We need a cover for the leg that carries a stair-climbing robot's end wheel. It hides the leg's joints from the front, above and both sides. Twenty a year.

Datum: the upper pin's axis in the leg's middle plane, x outward, z up.
- The leg is a 20 mm square tube centred on x = 0. Cross pins at z = 0 and −35 end at its side faces and have M4 threads in both ends.
- Two links reach the pins from inboard and swing 29° each way. The upper one wears a shroud 27 mm wide.
- With the links level the robot's body begins at x = −82 at its floor and x = −84 at z = 30, then slopes back to x = −122 at z = 75. There the cover runs in a slot 42 mm wide.
- A housing 28 mm wide begins at z = −50, and loose leads hang down at x = −25.

It takes knocks from stairs and hands, indoors and on dry paths.

The cover has to straddle a moving shroud and still pass through the body's slot, and that fixes its width. At 36 mm outside it has 3 mm a side in the slot. With 2.5 mm walls it is 31 mm inside, 2 mm a side clear of the shroud.

Twenty a year of a deep, faceted shell suits PA12 printed from powder, then sanded and painted. The cheeks reach in to x = −101 at z = 69, but there the body has already sloped away. With the links level they overlap it by only 3 mm, at z = 30; they go deeper into the slot as the wheel drops and leave it as the wheel rises. Underneath and inboard it is open for links and leads.

Four bosses, 11 mm across, stand on the tube's side faces. Countersunk M4 screws go through them into the pins, so the walls aren't pulled inward and no head stands out to catch on stairs or hands. The nose is rounded to 22 mm, and the side edges along the top, front and inboard end carry a 1.5 mm chamfer.

The part in CadQuery (millimetres):

```python
"""End cover."""

import math

import cadquery as cq

BOTH = (1, -1)
END_SPAN = 123
END_PITCH = 35
CLEAR = {3: 3.4, 4: 4.5, 5: 5.5}
SUNK_HEAD = {3: 6.72, 4: 8.96}  # ISO 10642
SEAM_GROOVE = (1.2, 0.6)
END_COVER = ((-101, 69), (-86, 78), (13, 29), (13, -48), (-16, -57), (-56, -57))
END_SEAM, NOSE_SEAM_Z = ((15, -20), (-50, 22), (-92, 22)), -18
END_COVER_Y, COVER_WALL, NOSE_R, NOSE_EDGE, ROOF_START = 18, 2.5, 22, 1.5, -44
COVER_BOSS = 11
TUBE = 20


def side_plane(y):
    return cq.Workplane("XZ", origin=(0, y, 0))


def block(xs, ys, zs):
    size = [abs(v[1] - v[0]) for v in (xs, ys, zs)]
    return cq.Workplane("XY").box(*size).translate(tuple(sum(v) / 2 for v in (xs, ys, zs)))


def groove(line, side, radius=10):
    """The panel line on a cover."""
    start, corner, end = (cq.Vector(*p) for p in line)
    reach = radius * math.tan((corner - start).getAngle(end - corner) / 2)
    arc_start = corner + (start - corner).normalized() * reach
    arc_end = corner + (end - corner).normalized() * reach
    return (
        side_plane(side * END_COVER_Y)
        .moveTo(start.x, start.y)
        .lineTo(arc_start.x, arc_start.y)
        .tangentArcPoint((arc_end.x, arc_end.y), relative=False)
        .lineTo(end.x, end.y)
        .offset2D(SEAM_GROOVE[0] / 2)
        .extrude(side * SEAM_GROOVE[1])
    )


inner_y, (nose_x, nose_low) = END_COVER_Y - COVER_WALL, END_COVER[3]
nose = cq.selectors.NearestToPointSelector((END_COVER[2][0], 0, END_COVER[2][1]))

cover = (
    side_plane(END_COVER_Y)
    .polyline(END_COVER)
    .close()
    .extrude(2 * END_COVER_Y)
    .edges(nose)
    .fillet(NOSE_R)
)
cover = (
    cover.edges()
    .filter(
        lambda e: abs(e.Center().y) > inner_y
        and e.Center().x > END_COVER[1][0]
        and e.Center().z > nose_low
    )
    .chamfer(NOSE_EDGE)
)

cavity = (
    side_plane(inner_y)
    .polyline(END_COVER)
    .close()
    .offset2D(-COVER_WALL, "intersection")
    .extrude(2 * inner_y)
    .edges(nose)
    .fillet(NOSE_R - COVER_WALL)
)
seam_z = [NOSE_SEAM_Z + s * SEAM_GROOVE[0] / 2 for s in BOTH]
cover = (
    cover.cut(cavity)
    .cut(block((-END_SPAN, ROOF_START), (-inner_y, inner_y), (-END_SPAN, END_SPAN)))
    .cut(block((-END_SPAN, nose_x - COVER_WALL), (-inner_y, inner_y), (-END_SPAN, 0)))
    .cut(block((nose_x - SEAM_GROOVE[1], nose_x), (-END_COVER_Y, END_COVER_Y), seam_z))
)

for s in BOTH:
    bosses = (
        side_plane(s * TUBE / 2)
        .pushPoints([(0, 0), (0, -END_PITCH)])
        .circle(COVER_BOSS / 2)
        .extrude(-s * (inner_y - TUBE / 2))
    )
    outside = cq.Plane(origin=(0, s * END_COVER_Y, 0), xDir=(1, 0, 0), normal=(0, s, 0))
    cover = (
        cover.cut(groove(END_SEAM, s))
        .union(bosses)
        .copyWorkplane(cq.Workplane(outside))
        .pushPoints([(0, 0), (0, s * END_PITCH)])
        .cskHole(CLEAR[4], SUNK_HEAD[4], 90, depth=END_COVER_Y - TUBE / 2)
    )

result = cover
```
